- A robot's elbow hub needs a cover that also shuts the reducer's grease outlet.
- All sizes are from the hub's outer face, on its axis:
  - a recess 106.4 mm across and 4.5 mm deep;
  - an M12 thread, 15 mm deep, in the middle of its floor, through which grease leaves;
  - nine screw heads, 0.5 mm below that floor;
  - a hub rim 118 mm across.
- Up to 15 mm of height is free outside the hub.
- The cover is removed with a pin spanner at each grease change, by people in gloves.
- The space behind it must breathe. Spatter and knocks are usual.
- Yearly need: 300.

The cover sits on the outside of a moving arm, so I make it a stout disc, 116 mm across and 12 mm high, with its outer edge rounded to 2 mm. It is turned from 6061-T6 in one piece with an M12 stem, which closes the outlet with thread sealant.

Three pockets, 7 mm deep, are milled into the front. They give the spanner large places to push, take out weight, and leave a rim of almost 6 mm and a 9 mm floor.

Only a 24 mm land round the stem touches the hub. Elsewhere the back stays 0.5 mm off the recess floor, clear of the screw heads, and the rim hangs 0.5 mm above the hub's face. With a 106.0 mm spigot there is 0.2 mm all round for air to pass.

CAD program (build123d, mm):

```python
"""J3 hub cap."""

import math
from collections import namedtuple
from build123d import *

LEAD = 0.5  # lead-in chamfer of seats and spigots


def level(z, x=0, y=0, way=1):
    """A plane square to z that looks up (1) or down (-1)."""
    return Plane((x, y, z), (1, 0, 0), (0, 0, way))


def grid(u, v):
    return [(a * u, b * v) for a, b in ((1, 1), (-1, 1), (-1, -1), (1, -1))]


def hull(circles, inset=0.0):
    """The face inside a band that runs anticlockwise round circles (u, v, radius); a negative radius is a hollow."""
    circles = [(Vector(u, v), r - inset if r else 0) for u, v, r in circles]
    runs = []
    for (a, ra), (b, rb) in zip(circles, circles[1:] + circles[:1]):
        out = (b - a).normalized().rotate(Axis.Z, -math.degrees(math.acos((ra - rb) / (b - a).length)))
        runs.append((a + out * ra, b + out * rb, (b - a + out * (rb - ra)).normalized()))
    edges = []
    for (start, end, way), (following, _, _) in zip(runs, runs[1:] + runs[:1]):
        edges.append(Edge.make_line(start, end))
        if (following - end).length > 1e-6:
            edges.append(Edge.make_tangent_arc(end, way, following))
    return Face(Wire(edges))


def cornered(corners):
    """The circles that round the corners (u, v, radius) of an anticlockwise polygon."""
    points, circles = [Vector(c[0], c[1]) for c in corners], []
    for k, corner in enumerate(corners):
        radius = corner[2] if len(corner) > 2 else 0
        back, on = (points[k - 1] - points[k]).normalized(), (points[(k + 1) % len(points)] - points[k]).normalized()
        centre = points[k] + (back + on).normalized() * (radius / math.sin(math.radians(back.get_angle(on) / 2))) if radius else points[k]
        circles.append((centre.X, centre.Y, math.copysign(radius, on.cross(back).Z)))
    return circles


def outline(corners, inset=0.0):
    return hull(cornered(corners), inset)


def prism(plane, face, height, taper=0, edge=0):
    """A face raised from a plane, with draft and a rounded top edge."""
    with BuildPart(mode=Mode.PRIVATE) as part:
        extrude(plane * face, height, dir=plane.z_dir, taper=taper)
        if edge:
            fillet(part.faces().sort_by(Axis(plane.origin, plane.z_dir))[-1].edges(), edge)
    return part.part.solid()


def spun(profile, plane=Plane.XY):
    """The solid of revolution of a half section (radius, height, corner radius) about a plane's normal."""
    return Solid.revolve(Plane.XZ * outline(profile), 360, Axis.Z).moved(plane.location)


Cut = namedtuple("Cut", "kind plane d depth above lead more", defaults=(0, 0, None))
CUTS = []


def machine(cuts, tools):
    CUTS.extend(cuts)
    add(tools, mode=Mode.SUBTRACT)


def pocket(plane, circles, depth, above=0.01, cutter=6):
    """A pocket whose outline runs round circles."""
    machine([Cut("pocket", plane, cutter, depth, above, 0, circles)], prism(plane.offset(-depth), hull(circles), depth + above))


J3_CAP_D, J3_CAP_H, J3_CAP_SPIGOT, J3_CAP_SINK = 116, 12, 106.4, 4.5
STEM_M, STEM_L, STEM_RELIEF, CAP_LAND, CAP_GAP = 12, 12, (9.4, 3), (24, 0.5), 0.2
CAP_POCKET, CAP_POCKET_DEPTH = [(0, -31, 4), (-22, -44, 3), (0, -22, 30), (22, -44, 3)], 7


def cap_back(d, depth):
    """Stem, land and spigot of a cap, for a seat of that size."""
    r, stem, (land, rise) = d / 2 - CAP_GAP, STEM_M / 2, CAP_LAND
    tip, back = -depth - STEM_L, rise - depth
    return [(0, tip), (stem - 1.3, tip), (stem, tip + 1.3), (stem, -depth), (land / 2, -depth), (land / 2, back), (r - LEAD, back), (r, back + LEAD)]


J3_CAP_SECTION = [*cap_back(J3_CAP_SPIGOT, J3_CAP_SINK), (J3_CAP_SPIGOT / 2 - CAP_GAP, 0.5), (J3_CAP_D / 2, 0.5), (J3_CAP_D / 2, J3_CAP_H, 2), (0, J3_CAP_H)]


def groove(d, width, z):
    """A turned groove, 2 deep at most, by its root and its middle."""
    add(spun([(d / 2 + 1 + u, z + v) for u, v in grid(1, width / 2)]), mode=Mode.SUBTRACT)


with BuildPart() as cap:
    add(spun(J3_CAP_SECTION))
    groove(*STEM_RELIEF, -J3_CAP_SINK - STEM_RELIEF[1] / 2)
    for k in range(3):
        pocket(level(J3_CAP_H).rotated((0, 0, 120 * k)), CAP_POCKET, CAP_POCKET_DEPTH, cutter=5)

result = cap.part
```
